A fuse link hangs in a switch cover by a T-shaped metal lug at each end. This part carries one lug and senses its voltage for a monitor.

Datum: x = 0 at the lug's centre, y = 0 at the part's closed end, z = 0 at the underside of the lug's head, with z toward the front.

- Lug: neck 6 mm wide; head 18 to 25 mm wide, 10 mm high, 3 to 4 mm thick. It slides in along −y. The fuse's lower lug stops with its face at y = 4.2; the upper one, whose place varies, stays between y = 4.5 and 12.5.
- Drawing the fuse from its contact pulls the head toward −z with up to about 105 N.
- Touch the head with about 5 N, whatever the pull.
- The plastic deck's front face is at z = 12.5. Its pocket measures 28.4 × 13.4 mm and about 0.2 mm less at its open rear; its front 1 mm is widened to 30.8 mm. At the closed end a notch, 14 mm wide, runs on to y = −3.85. A window closes down to z = 13.3 over the deck beside the pocket, and leaves the pocket itself clear up to z = 15.5.
- A plastic nose of the deck, 5.8 mm wide, stands over the head from y = 4.5 and from z = 10.5 up. The part goes in from the front, past this nose. At the lower lug, a catch's prongs also reach over the head, at x = ±6.4 to ±9.4.
- Slots through the deck, 1.2 × 3.4 mm, lie at x = ±20.5, y = 11. Their front 1.2 mm is widened to x = ±18.5 to ±21.5. A lead with a 2.8 × 0.8 mm receptacle plugs on behind either one.

The switch uses six, so 120,000 a year.

The receptacle wants a 0.8 mm tab, and the gap under the window is also 0.8 mm, so the whole clip is 0.8 mm strip. Phosphor bronze is springy and conducts, and silver plating keeps the touch sure at small currents. It is pressed and formed from one blank.

The clip is a tray, 26.2 mm wide inside and 13 mm long, so the widest head fits. A 6.6 mm slot in its floor admits the neck and ends at y = 4.2, where the lower lug stops. The head's pull bears on the floor beside the slot. A head over 23 mm wide, if its corners are square, rests on the side bends instead, up to 0.35 mm higher; the 0.5 mm under the nose allows that.

The sides rise to flanges that lie on the deck. Each flange ends in a 2.8 mm tab bent down through its slot. With both tabs held there, the pull cannot fold the sides inward. Either tab takes the lead.

A feeler, 2.5 mm wide, loops up from the closed end and over the head. Its tip turns up so that the lug slides under it. With its upper bend at 90°, its underside would lie at z = 10, level with the head's top, and touch with no force instead of 5 N. So that bend is closed to 95°: the lug lifts the feeler by 0.7 to 0.9 mm, and at 8 to 5 N/mm that gives about 5 N, or about 7 N on the widest head. The closed bend also carries the tip 0.4 mm toward the pocket's end, so the tip is kept short and ends at y = 12.9, within the clip's length.

The model, in FreeCAD:

```python
"""Lug clip. Carries an NH2 grip lug by its head; a feeler presses on the head and picks up its voltage.
Here z = 0 is the underside of the clip's floor, 0.8 below the underside of the lug's head. The feeler is drawn free, before the lug lifts it."""

import FreeCAD as App
import Part
from FreeCAD import Vector

PLAY = 0.3
PITCH = 65
PHASE = PITCH / 2
BLADE_Z = (54, 79)
LUG_Z = (BLADE_Z[0] + 48, BLADE_Z[0] + 58)
LUG_NECK = 6
RIM = 88
DECK = (112.5, 114.5)
CLIP_T = 0.8
CLIP_R = 1.6
CLIP_HALF = 13.1
CLIP_LENGTH = 13
CLIP_SLOT = 4.2
CLIP_FLANGE = 3
SPADE_W = 2.8
SPADE_X = CLIP_HALF + 1.5 * CLIP_T + 2 * CLIP_R + CLIP_FLANGE
SPADE_Y = 11
CLIP_RUN = [CLIP_HALF - CLIP_R, (90, CLIP_R), DECK[1] - LUG_Z[0] - 2 * CLIP_R, (-90, CLIP_R), CLIP_FLANGE, (-90, CLIP_R), 8]
FEELER_X, FEELER_R = (3.5, 6), 3 * CLIP_T
FEELER_FREE = 5  # degrees that the upper bend closes past square, so that the lug lifts the feeler against about 5 N
FEELER_RUN = [0.4, (90, FEELER_R), LUG_Z[1] - LUG_Z[0] - 2 * FEELER_R, (90 + FEELER_FREE, FEELER_R), 9.6, (-60, FEELER_R), 1]


def strip(run, t, ys):
    """A bent strip that lies on z = 0 and runs from x = 0 toward +x."""
    way = Vector(1, 0, 0)
    ends = [Vector(0, ys[0], 0), Vector(0, ys[0], t)]
    start = Part.makeLine(ends[1], ends[0])
    lower, upper = [], []
    for (angle, r), length in zip([(0, 0)] + run[1::2], run[::2]):
        if angle:
            inner, outer = (ends[1], ends[0]) if angle > 0 else ends
            centre = inner + (inner - outer) * (r / t)
            half = App.Rotation(Vector(0, -1, 0), angle / 2)
            full = App.Rotation(Vector(0, -1, 0), angle)
            bent = [centre + full.multVec(p - centre) for p in ends]
            for side, p, q in zip((lower, upper), ends, bent):
                side.append(Part.Arc(p, centre + half.multVec(p - centre), q).toShape())
            ends, way = bent, full.multVec(way)
        far = [p + way * length for p in ends]
        for side, p, q in zip((lower, upper), ends, far):
            side.append(Part.makeLine(p, q))
        ends = far
    section = Part.Face(Part.Wire(lower + [Part.makeLine(*ends)] + upper[::-1] + [start]))
    return section.extrude(Vector(0, ys[1] - ys[0], 0))


feeler = strip(FEELER_RUN, CLIP_T, FEELER_X)

# each flange ends in a tab, so that the lead plugs on at the side toward the monitor
tab_x = SPADE_X - CLIP_R - CLIP_T
waste = Part.makeBox(PHASE - tab_x, CLIP_LENGTH, RIM, Vector(tab_x, 0, 0))
tab = Part.makeBox(PHASE, SPADE_W, RIM, Vector(0, SPADE_Y - SPADE_W / 2, 0))
half_clip = strip(CLIP_RUN, CLIP_T, (0, CLIP_LENGTH)).cut(waste.cut(tab))
clip = half_clip.fuse(half_clip.mirror(Vector(0, 0, 0), Vector(1, 0, 0))).removeSplitter()

slot_half = LUG_NECK / 2 + PLAY
slot = Part.makeBox(2 * slot_half, CLIP_LENGTH + 1 - CLIP_SLOT, CLIP_T, Vector(-slot_half, CLIP_SLOT, 0))
slot = slot.makeFillet(0.5, [e for e in slot.Edges if e.BoundBox.ZLength > CLIP_T / 2])
clip = clip.cut(slot)

clip = clip.fuse(feeler.rotated(Vector(0, 0, 0), Vector(0, 0, 1), -90)).removeSplitter()

result = clip
Part.show(result)
```
